Background: a straight-toothed pinion of 1.3 kg hangs on the lower end of a vertical shaft. Something must keep it and its two keys from dropping off.

- Shaft end: 40 diameter, with a central M16 thread. It ends 2 inside the pinion's lower face.
- Keyways in the pinion reach 23.3 from the axis and are open at that face.
- Tooth roots start 35 from the axis and must stay clear.
- Below the pinion's face there are 28 to a beam. A hexagon screw head 10 high has to fit in there too.
- Load: the pinion's weight and vibration; the teeth give no thrust.
- Greasy and dusty; 40 a year.

A plain disc with one screw does this. At 55 diameter it covers the keyways by 27.5 - 23.3 = 4.2, so the keys cannot slide out, and it stays 7.5 inside the tooth roots.

It is 6 thick. With the screw's head that makes 16 of the 28 available and leaves 12 to the beam. The hole is 17.5, normal clearance for M16.

It is turned from C45 bar and blackened; the grease does the rest against rust. One outer edge has a 1 mm chamfer.

The disc bridges a gap of 2 over the shaft's end, so the screw's full preload would dish it. The screw is therefore tightened lightly and secured with thread locker. With no thrust from the teeth, that is enough.

The part in CadQuery (millimetres):

```python
"""Travel washer."""

import cadquery as cq

CLEAR = {4: 4.5, 6: 6.6, 8: 9, 10: 11, 12: 13.5, 16: 17.5, 20: 22, 36: 39}  # ISO 273, medium
WASHER = 55
WASHER_T = 6
END_SCREW = 16
LEAD_IN = 1


result = (
    cq.Workplane("XY")
    .circle(WASHER / 2)
    .extrude(WASHER_T)
    .faces("<Z")
    .edges()
    .chamfer(LEAD_IN)
    .faces(">Z")
    .workplane()
    .hole(CLEAR[END_SCREW])
)
```
